- It closes a drone's motor pod from below and holds the speed controller where air can cool it.
- Origin: the boom's axis under the motor's axis; x outward, z up, mm.
- Upper half: glued on at z 0. Its two pegs, 2.5 in diameter and 3.5 long, are at (-120, 20.8) and (20, -33).
- Boom: tube 48 outside, 46.4 inside, ending at x -140. A 3 mm dowel enters it from below at x -170.
- Cooling cover: disc of 74 x 1, its upper face at z -13.5, with three 2.9 tapping screws on a 66 circle and two 4 mm drains on a 44 circle. The controller on it, 51 x 26 x 12, goes in from below.
- Load: with the upper half, 9.4 N m at the boom's end.
- Rain gets in past the motor and must get out.
- Needed: 600 a year.

The controller has to come out from below without disturbing the glued pod, so the floor is a ring: a 58 mm opening in a 2 mm ledge, with a 74.6 mm recess that lets the cover sit inside the outline. Three bosses, 9 mm tall, give the tapping screws their length of thread.

I mould it in PA6-GF30, which the quantity justifies, with 1.4 mm walls and a draft of 0.03. At the boom it forms the lower half of a 46.2 mm spigot, 60 mm long, which shares the bending with the upper half. A boss inside the spigot takes the dowel, so the joint cannot turn or pull out if the spigot's glue lets go. The dowel is 0.05 mm loose in its hole, which is open below, so it must be bonded in as well.

One peg socket is round and the other is a slot, 0.6 mm longer and pointing at the first. Two mouldings never shrink quite alike, and two round sockets would bind. A 4 mm hole at x -105 drains the lowest place. Rain that lands on the cover, 2 mm below the ledge's top, leaves by the cover's own drains.

The model, in FreeCAD:

```python
"""Nacelle bottom."""

import math

import FreeCAD as App
import Part
from FreeCAD import Vector

FRAME_Z = 202  # axes of the spar and the booms
BOOM_X = 770
BOOM_SEAT_Z = 221
BOOM_D, BOOM_WALL, BOOM_END = 48, 0.8, 630
BOND = 0.2
SEAM = 0.05
DOWEL = (3, 8)
DOWEL_HOLE = 3.05
DOWEL_X = 600
DRAIN_D = 4
RIB = 2
NACELLE = [(BOOM_END - BOOM_X, 24, 24, 24, 2, 2), (-115, 24, 24, 24, 2, 2), (-88, 27, 24, 24, 2.4, 2), (-60, 36, 24, 22, 3.4, 2.3), (-30, 47, 23, 18, 5, 3.6), (0, 51.5, 22, 15.5, 6, 4.5),
           (20, 47, 22, 15.5, 6, 4.5), (35, 36.5, 22, 15.5, 6, 4.5), (44.5, 23.5, 22, 14, 6, 4), (48.5, 11, 22, 10, 6, 3), (49.2, 4, 21, 6, 6, 3)]
SPIGOT, NACELLE_WALL, DRAFT, NACELLE_FLOORS = 60, 1.4, 0.03, -14  # the last is the x ahead of which seat and ledge run into the wall
PEG, PEG_SLOT, PEG_BOSSES, NACELLE_PEGS, NACELLE_DRAIN_X = (2.5, 3.5), 0.6, (3.2, 5), [(-120, 20.8), (20, -33)], -105  # pegs of the upper half go into the lower, which drains at its lowest place
WELL_D, WELL_Z = 58, -32.5
COVER_D = 74
COVER_PCD = 66
PILOT_D = 2.3
BOSS = (6, 9)


def block(xs, ys, zs):
    return Part.makeBox(xs[1] - xs[0], ys[1] - ys[0], zs[1] - zs[0], Vector(xs[0], ys[0], zs[0]))


def rod(d, start, end):
    way = Vector(*end) - Vector(*start)
    return Part.makeCylinder(d / 2, way.Length, Vector(*start), way)


def post(d, x, y, z0, z1):
    return rod(d, (x, y, z0), (x, y, z1))


def polar(d, count):
    return [(d / 2 * math.cos(a), d / 2 * math.sin(a)) for a in (math.radians(360 * k / count) for k in range(count))]


def faired(rows, s):
    """The row at s on the cubic B-spline that the control rows span; it starts and ends on the first and last."""
    rows = [[2 * a - b for a, b in zip(*rows[:2])], *rows, [2 * a - b for a, b in zip(*rows[:-3:-1])]]
    k = max(min(int(s), len(rows) - 4), 0)
    t = s - k
    shares = ((1 - t) ** 3, 3 * t ** 3 - 6 * t * t + 4, -3 * t ** 3 + 3 * t * t + 3 * t + 1, t ** 3)
    return [sum(w * v for w, v in zip(shares, column)) / 6 for column in zip(*rows[k:k + 4])]


def spline(points):
    curve = Part.BSplineCurve()
    curve.interpolate(Points=points, Parameters=[float(k) for k in range(len(points))])
    return curve.toShape()


def oval(way, half, high, power):
    """The point of a rounded section that lies in the direction way; power 2 is an ellipse, 6 nearly square."""
    reach = (abs(way[0]) ** power + abs(way[1]) ** power) ** (-1 / power)
    return half * reach * way[0], high * reach * way[1]


def nacelle_loft(wall):
    """The lower half, leaning in from the parting; with wall, the room in it."""
    sections, nose, last = [], NACELLE[-1][0], len(NACELLE) - 1 - bool(wall)
    for k in range(bool(wall), 32):
        x, half, _, high, _, power = faired(NACELLE, last * k / 31)
        if wall and x > 0:
            x, half = x * (1 - wall / nose), half * (1 - wall / nose)
        elif wall:
            half -= wall
        lean = DRAFT / nose * min(max(1 - x / NACELLE[1][0], 0), 1)
        points = [Vector(x - max(x, 0) * lean * z, y * (1 - lean * z), -z) for y, z in (oval(way, half, high - wall, power) for way in polar(2, 40)[:21])]
        sections.append(Part.Wire([spline(points), Part.LineSegment(points[-1], points[0]).toShape()]))
    return Part.makeLoft(sections, True, False, False, 8)


def drafted(d, x, y, z0, z1):
    """A post of diameter d at z0 that widens toward z1."""
    height = abs(z1 - z0)
    wide = d / 2 + DRAFT * height
    bottom, top = (d / 2, wide) if z1 > z0 else (wide, d / 2)
    cone = Part.makeCone(bottom, top, height)
    # the seam points to +y, where the wall swallows it at the rear peg
    cone.Placement = App.Placement(Vector(x, y, min(z0, z1)), App.Rotation(Vector(0, 0, 1), 90))
    return cone


def slot(d, z):
    """The outline of the peg slot, along x."""
    a, r = PEG_SLOT / 2, d / 2
    return Part.Wire([
        Part.LineSegment(Vector(-a, -r, z), Vector(a, -r, z)).toShape(),
        Part.Arc(Vector(a, -r, z), Vector(a + r, 0, z), Vector(a, r, z)).toShape(),
        Part.LineSegment(Vector(a, r, z), Vector(-a, r, z)).toShape(),
        Part.Arc(Vector(-a, r, z), Vector(-a - r, 0, z), Vector(-a, -r, z)).toShape(),
    ])


DOWEL_TOP = DOWEL[1] - BOOM_D / 2 + 0.1  # from the boom's axis; its other end lies just inside the boom's face


def nacelle_bodies():
    """The half's outside with all that the cavity forms, and the room that the core fills."""
    end, spigot, seat = NACELLE[0][0], BOOM_D - 2 * BOOM_WALL - BOND, BOOM_SEAT_Z - FRAME_Z
    bore, bosses = spigot / 2 - NACELLE_WALL, polar(COVER_PCD, 3)
    d, face, back = COVER_D + 0.6, seat + WELL_Z, seat + WELL_Z + RIB

    outside = nacelle_loft(0).fuse([
        rod(spigot, (end - SPIGOT + 1, 0, 0), (end + 1, 0, 0)),
        Part.makeCone((spigot - 1) / 2, spigot / 2, 1, Vector(end - SPIGOT, 0, 0), Vector(1, 0, 0)),
    ])
    outside = outside.cut(drafted(d, 0, 0, face, -30))
    outside = outside.cut(drafted(WELL_D, 0, 0, back + 0.5, face - 1))
    outside = outside.cut([post(PILOT_D, *at, face - 1, face + BOSS[1] + 0.5) for at in bosses])
    outside = outside.cut([post(DOWEL_HOLE, DOWEL_X - BOOM_X, 0, -30, DOWEL_TOP + 0.5), drafted(DRAIN_D, NACELLE_DRAIN_X, 0, -20, -30)])

    room = nacelle_loft(NACELLE_WALL).fuse(rod(2 * bore, (end - SPIGOT - 5, 0, 0), (end + 12, 0, 0)))
    corners = [Vector(x, -60, z) for x, z in ((NACELLE_FLOORS, back), (60, back), (60, -30), (NACELLE_FLOORS - 3, -30))]
    floor = Part.Face(Part.makePolygon(corners + corners[:1])).extrude(Vector(0, 120, 0))
    room = room.cut([drafted(d + 2 * NACELLE_WALL, 0, 0, back, -30), floor])
    room = room.cut([drafted(PEG_BOSSES[1], *at, 0, -30) for at in NACELLE_PEGS])
    room = room.cut([*[drafted(BOSS[0], *at, face + BOSS[1], face) for at in bosses], drafted(BOSS[0], DOWEL_X - BOOM_X, 0, DOWEL_TOP, -30)])

    # the far peg has a slot, as the halves shrink differently
    low, width = -2 * PEG[1], PEG[0] - 0.1
    peg_slot = Part.makeLoft([slot(width, low), slot(width + 2 * DRAFT * (1 - low), 1)], True, True)
    angle = math.degrees(math.atan2(*[b - a for a, b in zip(*NACELLE_PEGS)][::-1]))
    peg_slot.Placement = App.Placement(Vector(*NACELLE_PEGS[1], 0), App.Rotation(Vector(0, 0, 1), angle))
    room = room.fuse([drafted(width, *NACELLE_PEGS[0], low, 1), peg_slot])
    return outside, room


outside, room = nacelle_bodies()
half = outside.common(block((-210, 60), (-60, 60), (-40, -SEAM)))
half = half.cut(room)

result = half.removeSplitter()
Part.show(result)
```
